- Inner half of the steering joint between two shield sections. The front section's bore, 1,452 mm across, slides and tilts over it by 3° in any direction.
- Datum: the tilt centre on the axis. The part's rear end joins a thrust ring 230 mm behind it. The front section's bore keeps its size to 115 mm behind, and then flares.
- It carries a centring band, 30 mm wide and 16 mm thick, at the datum, and a lip seal 26 mm wide on either side. The seals' groove floors are at radius 704.
- Grease must reach the room between the seals from inside, at four places.
- Inside, hoses need a radius of 672 free. Four torque jaws are welded to the bore, and their feet are milled to fit that radius.
- Loads: 3 bar from outside, grease at up to 5 bar between the seals, up to 590 kN sideways through the band, and the cutting head's torque of up to 289 kNm, which one jaw alone may have to take.
- Six a year.

A ring 1.4 m across and 297 long is best rolled from S355 plate and welded along its seam. Welding it to the thrust ring, and the jaws to its bore, will distort it, so lands and grooves are cut afterwards in one set-up, which keeps them concentric. Four holes along the wall bolt it down for that.

The lands stand at radius 718, 8 under the front section's bore. At 3° the front edge, 67 ahead of the centre, rises by 3.5 and draws in by 1, and so takes up 2.5 of this. Behind the lands I neck the ring to 712: where its flare begins, 115 behind the centre, the tilted bore dips by 6 and draws in by 1, and 7 remain.

Under the seal grooves the wall is 32. Outside water at 3 bar makes only 0.3 × 704 / 32 = 7 MPa there, and grease at 5 bar 0.5 × 704 / 32 = 11 MPa. The head's torque shears this wall by only 289,000,000 / (2π × 688² × 32) = 3 MPa. But one jaw, pushed at a radius of 0.61 m, takes 289 / 0.61 = 474 kN, and how far that bends the wall at its foot is still to be calculated.

Four M16 × 1.5 grease ports open through 5 mm holes in the land between band and rear seal. Eight M8 threads in the middle groove hold the band.

The part in OpenSCAD (millimetres):

```openscad
// Spigot. z runs rearward from its front edge, which lies 67 ahead of the tilt centre.
// Machined after welding. Grease fills the room between its seals, and what lifts the
// rear lip covers the front section's bore behind it.

$fn = 96;
RING_FN = 360;
eps = 0.01;

MIDDLE_CAN_FROM = 1550;
PIVOT = 1320;
TRACK_R = 726;
SPIGOT_FROM = PIVOT - 67;
SPIGOT_BORE_R = 672;
SPIGOT_R = 712;
LAND_R = 718;
LANDS_END = PIVOT + 65;
LAND_CHAMFER = 3;
BAND_W = 30;
BAND_T = 16;
BAND_PLAY = 0.5;
BAND_CLOCKS = [0, 90, 180, 270];
BAND_SCREW_TURNS = [-30, 30];
JOINT_SEAL_W = 26;
JOINT_SEAL_R = 704;
JOINT_SEAL_OFF = 36.5;
JOINT_GREASE_CLOCKS = [-45, 45, 135, 225];
JOINT_GREASE_STATION = PIVOT + 19;
SPIGOT_HOLD_R = 688;  // four holes along its wall bolt it down for machining
SPIGOT_HOLD_D = 16;

// A hole along +z from the origin, with its drill point.
module bore(d, depth, tap = 0, thread = 0) {
    r = d / 2;
    mouth = tap > 0
        ? [[tap / 2, -eps], [tap / 2, thread], [r, thread]]
        : [[r, -eps]];
    rotate_extrude()
        polygon(concat([[0, -eps]], mouth, [[r, depth], [0, depth + r * tan(31)]]));
}

// A tapped hole, drilled three pitches deeper than its thread.
module thread(d, length, pitch)
    bore(round((d - pitch + 0.001) * 10) / 10, length + 3 * pitch, d, length);

// Four corners of a groove, for a section that runs toward +z there.
// A seat is the groove of a seal or a guide ring: [floor, start, width].
function groove(r, seat) = [
    [r, seat[1]],
    [seat[0], seat[1]],
    [seat[0], seat[1] + seat[2]],
    [r, seat[1] + seat[2]]
];

PILOT_BAND_R = TRACK_R - BAND_PLAY;
BAND_SEAT = [PILOT_BAND_R - BAND_T, PIVOT - SPIGOT_FROM - BAND_W / 2 - 0.25, BAND_W + 0.5];
JOINT_SEAL_SEATS = [
    for (way = [-1, 1])
        [JOINT_SEAL_R, PIVOT - SPIGOT_FROM + way * JOINT_SEAL_OFF - JOINT_SEAL_W / 2 - 0.5, JOINT_SEAL_W + 1]
];
SPIGOT_L = MIDDLE_CAN_FROM - SPIGOT_FROM;
LANDS_L = LANDS_END - SPIGOT_FROM;
SPIGOT_SEATS = [JOINT_SEAL_SEATS[0], BAND_SEAT, JOINT_SEAL_SEATS[1]];
SPIGOT_SECTION = concat(
    [[SPIGOT_BORE_R, 0], [LAND_R - LAND_CHAMFER, 0], [LAND_R, LAND_CHAMFER]],
    [for (seat = SPIGOT_SEATS) for (corner = groove(LAND_R, seat)) corner],
    [[LAND_R, LANDS_L], [SPIGOT_R, LANDS_L], [SPIGOT_R, SPIGOT_L], [SPIGOT_BORE_R, SPIGOT_L]]
);

module joint_grease_ports()
    for (clock = JOINT_GREASE_CLOCKS)
        rotate([0, 0, clock])
            translate([SPIGOT_BORE_R - 0.5, 0, JOINT_GREASE_STATION - SPIGOT_FROM])
                rotate([0, 90, 0]) {
                    thread(16, 14, 1.5);
                    bore(5, LAND_R - SPIGOT_BORE_R + 2);
                }

module band_screw_holes()
    for (clock = BAND_CLOCKS, turn = BAND_SCREW_TURNS)
        rotate([0, 0, clock + turn])
            translate([BAND_SEAT[0], 0, PIVOT - SPIGOT_FROM])
                rotate([0, -90, 0])
                    thread(8, 14, 1.25);

module spigot_hold_holes()
    for (k = [0:3])
        rotate([0, 0, 50 + 90 * k])
            translate([SPIGOT_HOLD_R, 0, SPIGOT_L])
                rotate([180, 0, 0])
                    bore(SPIGOT_HOLD_D, SPIGOT_L + 2);

difference() {
    rotate_extrude($fn = RING_FN)
        polygon(SPIGOT_SECTION);
    joint_grease_ports();
    band_screw_holes();
    spigot_hold_holes();
}
```
